A cross member for a heavy cart's welded frame; 240 a year. It ties two box beams together and carries deck and side walls. Measure y from the centre line and z from the floor.

- Deck underside z = 540; side walls' inner faces y = ±980.
- Each beam has a top flange (y 245 to 430, z 515 to 540), a bottom flange (y 225 to 430, z 375 to 400) and two 25 mm webs centred at y 257.5 and 397.5. The webs may be slotted from the top down to z = 457.
- A seat plate for the wheel bearings lies below, its top at z = 375, reaching to y = ±525. Through it a bearing pushes up at y = 476, with 107 kN on this member: half of its 213 kN when the cart's load lies 200 mm aside.
- A tyre starts at y = 530 and reaches z = 380 in this member's plane.
- Cable pipes pass at z = 457: 60.3 mm at y = ±155 and 21.3 mm at y = 0.
- Hot-rolled plate varies in thickness; everything is welded.

The member has to cross four webs without being cut into pieces. A single 25 mm S355 plate, laser cut, does this with halving slots: its own slots rise from below to z = 457 and meet the webs' slots from above. The slots are 1.5 mm wider than the nominal plates, to accept the thickest ones. The flange notches have this play only across the flange's width; they are 25 mm deep, so a flange at its thickest stands about 1.3 mm proud, and the fillet welds to deck and seat plate are made larger by that gap.

The lower edge stays at z = 375 out to y = 515, so the seat plate bears on the full 165 mm depth. Just outside the beam the bearing gives 107 kN x 46 mm = 4.9 kN m, or 43 MPa in the plate alone, and 26 MPa of shear.

The edge then climbs at 45° to z = 430. At y = 530 it is at 390, 10 mm above the tyre. A 40 mm radius eases the corner, and an arm 110 mm deep runs on to the side wall. The pipe holes are 1.5 mm over size, and the pipes lie on their floors while they are welded.

The model, in CadQuery:

```python
"""Bolster. Here x is the brief's y, from the centre line, and y is its z, from the floor; z runs through the plate, from mid thickness."""

import cadquery as cq

DECK_Z = 550
PLATE_T = 10  # deck, skirts, end plates and ribs
UNDER = DECK_Z - PLATE_T
SKIRT_Y = 990
SIDE_IN = SKIRT_Y - PLATE_T
BEAM_T, BEAM_IN, BEAM_OUT, LAND = 25, 245, 410, 20
FLANGE_IN = BEAM_IN - LAND
FLANGE_OUT = BEAM_OUT + LAND
WEB_YS = [s * y for s in (-1, 1) for y in (BEAM_IN + BEAM_T / 2, BEAM_OUT - BEAM_T / 2)]
WEB_Z = 400
FLANGE_Z = WEB_Z - BEAM_T
DUCT_Z = 457  # height of the conduits, and of the halving joints' floors
JOINT_PLAY = 1.5  # the halving joints take hot-rolled plate at its thickest (EN 10029, class A)
BOLSTER_Z = 430
BOLSTER_RISE = (515, 570)
BIG_PIPE = (60.3, 3.2)
SMALL_PIPE = (21.3, 2.6)
PIPE_PLAY = 1.5
DRIVE_Y = 155
TRAY_BOLT_Y = (BEAM_IN + BEAM_OUT) / 2


def both_sides(half):
    """The corners of a right half, followed by their mirror image."""
    return [*half, *((-x, y) for x, y in reversed(half))]


def windows(places, w, h):
    return cq.Workplane("XY").pushPoints(places).rect(w, h).extrude(100, both=True)


def pipe_holes(places, size):
    centres = [(x, y + PIPE_PLAY / 2 - 0.02) for x, y in places]
    return cq.Workplane("XY").pushPoints(centres).circle((size[0] + PIPE_PLAY) / 2).extrude(100, both=True)


def beam_notches(plate):
    """Room in a cross plate for the top flanges and the webs."""
    middle = (BEAM_IN + FLANGE_OUT) / 2
    return (
        plate
        .cut(windows([(-middle, UNDER), (middle, UNDER)], FLANGE_OUT - BEAM_IN + JOINT_PLAY, 2 * BEAM_T))
        .cut(windows([(y, FLANGE_Z) for y in WEB_YS], BEAM_T + JOINT_PLAY, 2 * (DUCT_Z - FLANGE_Z)))
    )


plate = (
    cq.Workplane("XY")
    .polyline(both_sides([(BOLSTER_RISE[0], FLANGE_Z), (BOLSTER_RISE[1], BOLSTER_Z), (SIDE_IN, BOLSTER_Z), (SIDE_IN, UNDER)]))
    .close()
    .extrude(BEAM_T / 2, both=True)
    .edges("|Z")
    .filter(lambda e: abs(abs(e.Center().x) - BOLSTER_RISE[1]) < 0.1)
    .fillet(40)
)
plate = (
    beam_notches(plate)
    .cut(windows([(-TRAY_BOLT_Y, FLANGE_Z), (TRAY_BOLT_Y, FLANGE_Z)], FLANGE_OUT - FLANGE_IN + JOINT_PLAY, 2 * BEAM_T))
    .cut(pipe_holes([(-DRIVE_Y, DUCT_Z), (DRIVE_Y, DUCT_Z)], BIG_PIPE))
    .cut(pipe_holes([(0, DUCT_Z)], SMALL_PIPE))
)

result = plate
```
